- Joins a tail panel to the carbon tube that carries it, and fairs the corner. Left and right use the same piece: 400 a year.
- Datum: the tube's axis, and the panel's leading edge along it; "up" runs along the panel.
- Tube Ø25, ending 58 behind the leading edge. Ahead, a Ø36 coupling nut slides back to 33 in front of that edge.
- The panel has a symmetrical section, 180 chord and about 12% thick. Its 0.6 skins begin 27 up; its first rib's face is 9.5 further.
- An Ø8 spar runs 45 behind the leading edge, through the panel and the tube's near wall, and ends in the tube's bore, 11 below the axis. It takes the panel's bending.
- A lead passes from tube to panel: three wires on the left, five on the right, where two feed a beacon.
- With the rudder over, 15 N acts up to 45 behind the spar: 0.7 N m of twist.
- Outdoors, -20 to 60 °C.

The spar carries the bending down the panel but ends in the tube's bore, so the foot has to hand the bending on to the tube. It also has to stop the panel twisting, seal the corner and let the lead through. A round body meeting an aerofoil, hollow inside, suits printing. I use ASA for the sun and print it standing on its round mouth, with supports.

The mouth lies 22 mm ahead of the leading edge, clear of the nut. Its socket is 80 mm deep and Ø25.2, with 0.1 mm a side for glue and a 1.6 mm wall. Behind the tube the body tapers to the trailing edge.

The aerofoil stub ends just short of the skins. From there a collar, set in by 0.75 mm, reaches 7 mm into the panel and stops 2.5 mm before the rib. Bonded round its whole section, it takes the 0.7 N m. A 12 mm wide web across the hollow guides the spar in an 8.2 mm hole, and the lead passes beside it. The web also holds the spar upright: 15 N halfway up the panel, 233 mm from the tube's axis, makes 3.5 N m at most, and presses on the 21 mm long hole with some 5 MPa. ASA bears that, even at 60 °C.

The model, in CadQuery:

```python
"""Tail foot. Fairs a panel into its tube; x runs forward along the tube's axis, with the panel's leading edge at -800; z runs up the panel, into which its collar is bonded. The spar passes through its boss into the tube."""

import cadquery as cq

GLUE = 0.15  # bond line between a skin and what it holds
SEAM = 0.09  # half the gap between the stub and the panel's skins
SKIN, EDGE = 0.6, 0.6  # skin of wing and tail; half thickness of the trailing edge
STATIONS = [(k / 12) ** 2 for k in range(13)]
TAIL_FOIL = (0, 1.45, 2.8, 4, 5, 5.7, 6, 5.85, 5.4, 4.85, 4, 2.1, 0)
TUBE_D = 25
COUPLING_X = -698
COUPLING_LENGTH = 80
TAIL_X = -800
TAIL_CHORD = 180
FOOT_HEIGHT = 27
TAIL_SPAR_X = -845
TAIL_SPAR_D = 8
COLLAR = 7
FOOT_FRONT, FOOT_SOCKET = COUPLING_X - COUPLING_LENGTH - 0.2, 80
PRINT_WALL = 1.6


def foil_side(nose, tail, table):
    """(x, z) from nose to trailing edge on one side of an aerofoil."""
    chord = nose - tail
    return [(nose - u * chord, t * chord / 100 + EDGE * u) for u, t in zip(STATIONS, table)]


def foil_wire(upper, lower, wall=0):
    """A whole aerofoil in the XY plane, wall inside the skin; an inner one ends where it is 1.2 thick."""
    line = [cq.Vector(x, z) for x, z in upper[::-1]] + [cq.Vector(x, -z) for x, z in lower[1:]]
    ways = [(line[min(k + 1, len(line) - 1)] - line[max(k - 1, 0)]).normalized() for k in range(len(line))]
    line = [p + cq.Vector(way.y, -way.x) * wall for p, way in zip(line, ways)]
    gaps = [line[0].y - line[-1].y, line[1].y - line[-2].y]
    share = max((2 * EDGE - gaps[0]) / (gaps[1] - gaps[0]), 0)
    ends = [line[0] + (line[1] - line[0]) * share, line[-1] + (line[-2] - line[-1]) * share]
    return (
        cq.Workplane("XY")
        .spline([(p.x, p.y) for p in line[1:-1]], parameters=list(range(len(line) - 2)))
        .lineTo(ends[1].x, ends[1].y)
        .lineTo(ends[0].x, ends[0].y)
        .close()
    )


def tail_wire(wall=0):
    side = foil_side(TAIL_X, TAIL_X - TAIL_CHORD, TAIL_FOIL)
    return foil_wire(side, side, wall)


TUBE_SEAT = TUBE_D + 0.2

tail = TAIL_X - TAIL_CHORD
floor = FOOT_FRONT - FOOT_SOCKET

fairing = (
    cq.Workplane("XY")
    .moveTo(tail - 1, 1.2)
    .lineTo(tail - 1, 0)
    .lineTo(FOOT_FRONT, 0)
    .lineTo(FOOT_FRONT, 14.2)
    .lineTo(tail + 80, 14.2)
    .spline(
        [(tail + 34, 12), (tail + 12, 7), (tail - 1, 1.2)],
        tangents=[(-1, 0), (-1, -0.6)],
        includeCurrent=True,
    )
    .close()
    .revolve(360, (0, 0, 0), (1, 0, 0))
)
stub = tail_wire().extrude(FOOT_HEIGHT - 2 * SEAM)
collar = tail_wire(SKIN + GLUE).extrude(FOOT_HEIGHT + COLLAR)

socket = (
    cq.Workplane("XY")
    .moveTo(FOOT_FRONT, 0)
    .lineTo(FOOT_FRONT, TUBE_SEAT / 2)
    .lineTo(floor, TUBE_SEAT / 2)
    .lineTo(floor - 1, 11.8)
    .lineTo(floor - 4, 13)
    .lineTo(tail + 70, 13)
    .lineTo(tail + 34, 10.7)
    .lineTo(tail + 14, 6)
    .lineTo(tail + 8, 0)
    .close()
    .revolve(360, (0, 0, 0), (1, 0, 0))
)

boss = cq.Workplane("XY").center(TAIL_SPAR_X, 0).rect(TAIL_SPAR_D + 4, 30).extrude(2 * FOOT_HEIGHT)
hollow = tail_wire(PRINT_WALL).extrude(2 * FOOT_HEIGHT).cut(boss)
spar = cq.Workplane("XY").center(TAIL_SPAR_X, 0).circle(TAIL_SPAR_D / 2 + 0.1).extrude(2 * FOOT_HEIGHT)

result = fairing.union(stub).union(collar).cut(socket).cut(hollow).cut(spar)
```
